- Removable end plate of a vacuum valve; carries the linkage inside and the actuator outside.
- Datum: plate centre, u along the length, v across.
- Inside: a flange 111 × 49 mm with an 85 × 21 mm mouth to seal round. M4 threads at v = ±19, u = 45, 3.4, −23 and −45.
- Lever post at u = 37: foot 6 × 18 mm (18 along v), 3 mm deep, R2 corners. It pushes outward with 470 N.
- A 10 mm shaft passes at u = 24.2, with a circlip 16 mm across already fitted.
- Outside: a bellows base round the shaft, sealing on a 26 mm circle.
- The actuator's foot shares the screws at u = 45 and 3.4. It has M3 threads at (35.2, 20) and (13.2, −20), to hold it when the plate is off.
- Vacuum inside; 150 °C.
- One per valve, 300 a year.

The plate is milled from 304, 111 × 49 × 6.5 mm, with its seal lands lapped.

The seal groove, 2.7 × 1.5 mm, follows a 91 × 28 mm rectangle. It squeezes a 2 mm cord by a quarter and passes inside every screw, so no screw hole needs sealing. The two M3 keeper screws enter from inside the plate and are sunk 4 mm. They too lie outside the groove.

The shaft hole is 18 mm, enough for the circlip, and stays well within the bellows' sealing circle.

The post's pocket is blind, so its joint cannot leak to air. It leaves 3.5 mm of plate. Counting only that thickness, the 22 mm wide strip between the shaft hole and the plate's end, spanning the 38 mm between screw rows, sees 470 × 38/4 over 45 mm³, about 99 MPa.

Shallow notches at both ends take a pry tool.

The model, in FreeCAD:

```python
"""Bonnet."""

import FreeCAD as App
import Part
from FreeCAD import Vector

SIDES = (1, -1)
CLEARANCE, COUNTERBORE = {3: 3.4, 4: 4.5}, {3: 6}
PLATE_L = 111
PLATE_W = 49
PLATE_T = 6.5
PLATE_R = 5
BRAZE_GAP = 0.05
SCREW = 4
ROW_Y = 19
CORNER_Z = 45
MIDDLE_Z = 23
INNER_Z = 3.4
FOOT_SCREWS = [(z, s * ROW_Y) for z in (CORNER_Z, INNER_Z) for s in SIDES]
BONNET_SCREWS = [(-z, s * ROW_Y) for z in (MIDDLE_Z, CORNER_Z) for s in SIDES]
NOTCH_W, NOTCH_DEPTH = 8, 0.8  # for prying the bonnet off
STATIC_W = 2.7
STATIC_DEPTH = 1.5
BONNET_SEAL = (91, 28, 7)  # length, width and corner of the cord's middle
DRIVE_Z, STEM_HOLE = (CORNER_Z + INNER_Z) / 2, 18
KEEPER, KEEPER_Z, KEEPER_Y, KEEPER_SINK = 3, 11, 20, 4  # two screws keep the housing on the bonnet when the works are out
KEEPER_SCREWS = [(DRIVE_Z + s * KEEPER_Z, s * KEEPER_Y) for s in SIDES]
PIVOT = Vector(115, 37, 0)
POST_FOOT, POST_FOOT_H = (6, 18, 2), 3  # width, length and corner; its length squares the linkage to the case
POST_SEAT = (POST_FOOT[0] + BRAZE_GAP, POST_FOOT[1] + BRAZE_GAP, POST_FOOT[2])


def rounded_box(length, width, corner, height, x=0):
    box = Part.makeBox(length, width, height, Vector(x - length / 2, -width / 2, 0))
    uprights = [e for e in box.Edges if e.BoundBox.ZLength > height / 2]
    return box.makeFillet(corner, uprights)


def bonnet_seal_line(grow=0):
    length, width, corner = BONNET_SEAL
    return rounded_box(length + 2 * grow, width + 2 * grow, corner + grow, STATIC_DEPTH)


bonnet = rounded_box(PLATE_L, PLATE_W, PLATE_R, PLATE_T)
bonnet = bonnet.cut(bonnet_seal_line(STATIC_W / 2).cut(bonnet_seal_line(-STATIC_W / 2)))

cutters = []
for s in SIDES:
    cutters.append(Part.makeCylinder(NOTCH_W / 2, NOTCH_DEPTH, Vector(s * PLATE_L / 2, 0, 0)))
for x, y in FOOT_SCREWS + BONNET_SCREWS:
    cutters.append(Part.makeCylinder(CLEARANCE[SCREW] / 2, PLATE_T + 2, Vector(x, y, -1)))
cutters.append(Part.makeCylinder(STEM_HOLE / 2, PLATE_T + 2, Vector(DRIVE_Z, 0, -1)))
for x, y in KEEPER_SCREWS:
    cutters.append(Part.makeCylinder(CLEARANCE[KEEPER] / 2, PLATE_T + 2, Vector(x, y, -1)))
    cutters.append(Part.makeCylinder(COUNTERBORE[KEEPER] / 2, KEEPER_SINK, Vector(x, y, 0)))
cutters.append(rounded_box(*POST_SEAT, POST_FOOT_H, PIVOT.y))

for cutter in cutters:
    bonnet = bonnet.cut(cutter)

result = bonnet.removeSplitter()
Part.show(result)
```
